- Drives or returns the wide toothed belt of a tracked robot.
- Stations run along the axle from the robot's middle plane.
- Belt: T10 teeth, inner edge at 14.5, pitch line 63.66 mm in radius; a guide rib inside it starts at 123.5.
- The hull's spine ends at 13. A round opening of 63.5 mm radius must let the drum through at assembly.
- Hub: its flange, 54 mm across, ends at 46; a 26 mm pilot runs on to 42. Eight M4 threads on a 44 mm circle, four of them for the drum.
- A fixed bearing tube, 34 mm across, enters the drum from outboard as far as 70.
- Peak torque 16 Nm; up to 352 N from a stone under the belt. Wet grit.
- 12 a year; mass counts.

A pitch radius of 63.66 mm takes 40 T10 teeth. The drum is turned hollow from 6061-T6, so the bearing tube fits inside it, and its grooves are hobbed.

It is 108 mm wide, from station 15 to 123, and leaves 0.5 mm to the belt's rib. The peak pull is only 16/0.0637 = 250 N, so full-height teeth are kept on a band at each end and the middle is turned down to a waist. The bore of 116 mm leaves 2.1 mm under the grooves and just under 2 mm at the waist.

A 4 mm web sits on the hub's pilot, with four 4.5 mm screw holes. Eight 24 mm holes lighten it and stay clear of the hub's flange. Bevels of 2 mm fill the corners between web and rim. The outside radius of 62.8 mm passes the assembly opening.

The part in CadQuery (millimetres):

```python
"""Drum; z runs outward along the axle from its inner end, which lies at station 15."""

import math
import cadquery as cq

PITCH = 10
PULLEY_TEETH = 40
PITCH_R = PULLEY_TEETH * PITCH / math.tau
CORD = 0.9
GROOVE_MODULE, GROOVE_ANGLE, GROOVE_SHIFT, GROOVE_PLAY = 3, 14.5, 1.3, 0.9  # a stock hob cuts the grooves
LAND_R = PITCH_R - CORD
GROOVE_R = GROOVE_MODULE * (PULLEY_TEETH / 2 - 1.25 + GROOVE_SHIFT)
CLEARANCE = {3: 3.4, 4: 4.5, 5: 5.5, 6: 6.6}
LEAD_IN = 0.5
DRUM_AT, DRUM_W, DRUM_BAND, DRUM_BORE_R, DRUM_WEB, DRUM_WEB_AT = 15, 108, 28, 58, 4, 42
HUB_D = 26
HUB_PCD = 44


def polar(radius, degrees):
    return radius * math.cos(math.radians(degrees)), radius * math.sin(math.radians(degrees))


def chamfered(profile):
    """A lathe profile (r, z) in which each corner with a third figure is chamfered by it."""
    points = []
    for k, (r, z, *size) in enumerate(profile):
        if not size:
            points.append((r, z))
            continue
        for other in (profile[k - 1], profile[(k + 1) % len(profile)]):
            share = size[0] / math.dist((r, z), other[:2])
            points.append((r + (other[0] - r) * share, z + (other[1] - z) * share))
    return points


def toothed(sketch, teeth, module, tip_r, pressure, shift, backlash):
    """Draws an involute outline with a gap on +x."""
    pitch_r, alpha = module * teeth / 2, math.radians(pressure)
    base_r, root_r = pitch_r * math.cos(alpha), pitch_r - module * (1.25 - shift)
    involute = lambda angle: math.tan(angle) - angle
    half_tooth = (module * (math.pi / 2 + 2 * shift * math.tan(alpha)) - backlash) / (2 * pitch_r)
    half_gap = lambda r: math.degrees(math.pi / teeth - half_tooth - involute(alpha) + involute(math.acos(min(base_r / r, 1))))
    radii = (root_r, pitch_r if base_r > root_r else (root_r + tip_r) / 2, tip_r)
    sketch = sketch.moveTo(*polar(root_r, -half_gap(root_r)))
    for k in range(teeth):
        gap, after = 360 * k / teeth, 360 * (k + 1) / teeth
        rising, falling = [polar(r, gap + half_gap(r)) for r in radii], [polar(r, after - half_gap(r)) for r in radii[::-1]]
        sketch = (
            sketch.threePointArc(polar(root_r, gap), rising[0])
            .threePointArc(rising[1], rising[2])
            .threePointArc(polar(tip_r, (gap + after) / 2), falling[0])
            .threePointArc(falling[1], falling[2])
        )
    return sketch.close()


WEB_HOLE = 24
DRUM_WEB_Z, DRUM_WAIST_R = DRUM_WEB_AT - DRUM_AT, GROOVE_R - 0.2
DRUM_PROFILE = [(DRUM_BORE_R, 0, LEAD_IN), (LAND_R, 0, LEAD_IN), (LAND_R, DRUM_BAND), (DRUM_WAIST_R, DRUM_BAND + 7), (DRUM_WAIST_R, DRUM_W - DRUM_BAND - 7), (LAND_R, DRUM_W - DRUM_BAND),
                (LAND_R, DRUM_W, LEAD_IN), (DRUM_BORE_R, DRUM_W, LEAD_IN), (DRUM_BORE_R, DRUM_WEB_Z + DRUM_WEB, 2), (HUB_D / 2, DRUM_WEB_Z + DRUM_WEB, LEAD_IN),
                (HUB_D / 2, DRUM_WEB_Z), (DRUM_BORE_R, DRUM_WEB_Z, 2)]

# The gaps of the toothed outline, cut out of the round blank
gaps = toothed(
    cq.Workplane("XY").circle(2 * PITCH_R),
    PULLEY_TEETH, GROOVE_MODULE, LAND_R, GROOVE_ANGLE, GROOVE_SHIFT, GROOVE_PLAY,
).extrude(DRUM_W)

web_face = cq.Workplane("XY", origin=(0, 0, DRUM_WEB_Z + DRUM_WEB))

drum = (
    cq.Workplane("XZ")
    .polyline(chamfered(DRUM_PROFILE))
    .close()
    .revolve(360, (0, 0, 0), (0, 1, 0))
    .cut(gaps)
    .copyWorkplane(web_face)
    .polarArray(HUB_PCD / 2, 45, 360, 4)
    .hole(CLEARANCE[4], DRUM_WEB)
    .copyWorkplane(web_face)
    .polarArray(82 / 2, 22.5, 360, 8)
    .hole(WEB_HOLE, DRUM_WEB)
)

result = drum
```
